The rear of a flat horse figure on a playground spring rider, with tail and hind leg, is one replaceable piece. Measure from the spring's axis at the seat's underside, backwards and up.

It fits in a 21 mm slot between two 25 mm boards, which end 134 mm back and reach from 15 to 85 mm down. It is to be joined to one of them for good. Two M8 bolts cross the slot 65 and 117 mm back, both 50 mm down. A steel bracket fills the space from 35 to 95 mm back to a depth of 5 mm, and the seat bolt's tip hangs inside it to 19 mm down. The seat is 21 mm thick and ends 228 mm back.

Children stand on the tail with 279 N. It lives outdoors, and we need 200 a year.

A flat figure for a 21 mm slot suggests 21 mm waterproof birch plywood, cut by router with no mould to pay for.

The front end is a tongue that reaches past both bolts. It starts 25 mm below the seat, so it passes 6 mm under the seat bolt's tip, and it steps up to the seat only 101 mm back, behind the bracket. Behind the seat the outline rises into the tail and leaves a gap of 27 mm, just wider than the 8 to 25 mm in which fingers get caught.

The tail's tip is 270 mm behind the outer bolt, so 279 N makes 75 Nm there. On 85 mm of height, less the hole, that is about 3 MPa.

Both faces are rounded by 3 mm for bare legs, and inside corners keep the cutter's 6 mm radius. Paint seals everything except the face that is glued to its board.

CAD program (CadQuery, mm):

```python
"""Tail panel, lying flat: x runs forward from the spring's axis, so places behind it are negative, and y up from the seat's underside."""

import cadquery as cq

PLY = 21
EDGE_R = 3  # round-over of both faces
INSIDE_R = 6  # inside corners keep the router's radius
BOX_H = 100  # from the seat down to the lower edge behind the tongue; the bolts lie halfway
SPLICE_H = 70
TONGUE_DROP = 25  # the tongue ducks under the seat bolt's nut
BOLT_X = 65  # bracket, seat bolt and inner cross bolt, from the spring's axis
OUTER_BOLT_X = 117
BOLT_Z = -BOX_H / 2
M8_HOLE = 8.5
BLOCK_L = 60  # the bracket's length
SPLICE_Z = BOLT_Z - SPLICE_H / 2  # underside of boards and tongue
TONGUE_X, STEP_X = BOLT_X - BLOCK_L / 2, BOLT_X + BLOCK_L / 2 + INSIDE_R
TONGUE = [(x, y, INSIDE_R) for x, y in [
    (STEP_X, 0), (STEP_X, -TONGUE_DROP), (TONGUE_X, -TONGUE_DROP), (TONGUE_X, SPLICE_Z), (OUTER_BOLT_X, SPLICE_Z), (OUTER_BOLT_X, -BOX_H)]]
TAIL = [(-x, y, r) for x, y, r in reversed(TONGUE)] + [
    (-256, 0, INSIDE_R), (-251, 95, 70), (-303, 125, 35), (-353, 116, 60), (-407, 59, 50),  # tail
    (-297, -52, 250), (-278, -117, 70), (-242, -214, 45), (-165, -BOX_H, 20)]  # hind leg
INNER_HOLES = [(-BOLT_X, BOLT_Z), (BOLT_X, BOLT_Z)]
OUTER_HOLES = [(-OUTER_BOLT_X, BOLT_Z), (OUTER_BOLT_X, BOLT_Z)]
TAIL_HOLES = [INNER_HOLES[0], OUTER_HOLES[0]]


def rounded(corners):
    points = [(x, y) for x, y, _ in corners]
    outline = cq.Sketch().polygon(points + points[:1])
    for x, y, r in corners:
        outline = outline.reset().vertices(cq.selectors.NearestToPointSelector((x, y, 0))).fillet(r)
    return outline.reset()


panel = (
    cq.Workplane("XY")
    .placeSketch(rounded(TAIL))
    .extrude(PLY)
    .faces("|Z")
    .edges()
    .fillet(EDGE_R)
    .faces(">Z")
    .workplane(origin=(0, 0, 0))
    .pushPoints(TAIL_HOLES)
    .hole(M8_HOLE)
)

result = panel
```
